This is the sheet from which a six-pole rotor core is stacked. The core is 56 mm long and sits pressed on a 22 mm shaft seat. A groove in the shaft, 3.05 mm wide with its floor 9.6 mm from the axis, sets the core's angle and backs up the press fit at 6.8 Nm.

Glued round the core are two rings of six magnets, each ring 28 mm long. A magnet covers 54° and has an inner radius of 20.53 mm. To smooth the torque, the rear ring must sit 10° round from the front one. The magnets need something to space them while the glue sets, and the sheets of each half must be joined into a solid pack without heating the magnets' beds.

Sheets are 0.5 mm thick, the same as our stator's. At 112 a motor and 3,000 motors, we need 336,000 a year, and I want to pay for one die only.

One die means one sheet for both halves, so the 10° has to come from the way the packs are fitted. The tab that enters the shaft's groove stands 5° off the middle of a pole. With one pack turned over, its poles lie 5° to the other side, and the rings are 10° apart.

The sheet is M400-50A, stamped, 41 mm across, which leaves 0.03 mm for glue under the magnets. Six nibs, 1.9 mm wide and 0.7 mm high, stand in the 6° gaps; at this radius a gap is 2.1 mm, so the magnets have about 0.1 mm on each side. The weld seams run along the nibs, away from the magnets' beds.

The bore is 21.96 mm, 0.04 mm tight on the seat. The tab is 3 mm wide and reaches in 1.2 mm, clear of the groove's floor by 0.2 mm.

The part in OpenSCAD (millimetres):

```openscad
// Rotor lamination.

$fn = 192;

SHEET = 0.5;
POLES = 6;
CORE_D = 41;
CORE_BORE = 22;
SKEW = 10;
NIB_W = 1.9;
NIB_H = 0.7;
TAB_W = 3;
TAB_H = 1.2;
SHRINK = 0.04;
NIB_ANGLES = [for (k = [0 : POLES - 1]) SKEW / 2 + 360 / POLES * (k + 0.5)];

module rectangle_rounded(w, h, r) {
    offset(r = r)
        square([w - 2 * r, h - 2 * r], center = true);
}

// Nibs space the magnets and take the pack's weld seams. The tab stands off the pole, so that turning one of the two packs over gives the skew.
module rotor_lamination_outline() {
    difference() {
        union() {
            circle(d = CORE_D);
            for (a = NIB_ANGLES)
                rotate(a)
                    translate([CORE_D / 2, 0])
                        rectangle_rounded(2 * NIB_H, NIB_W, 0.3);
        }
        circle(d = CORE_BORE - SHRINK);
    }
    translate([CORE_BORE / 2, 0])
        rectangle_rounded(2 * TAB_H, TAB_W, 0.3);
}

linear_extrude(SHEET)
    rotor_lamination_outline();
```
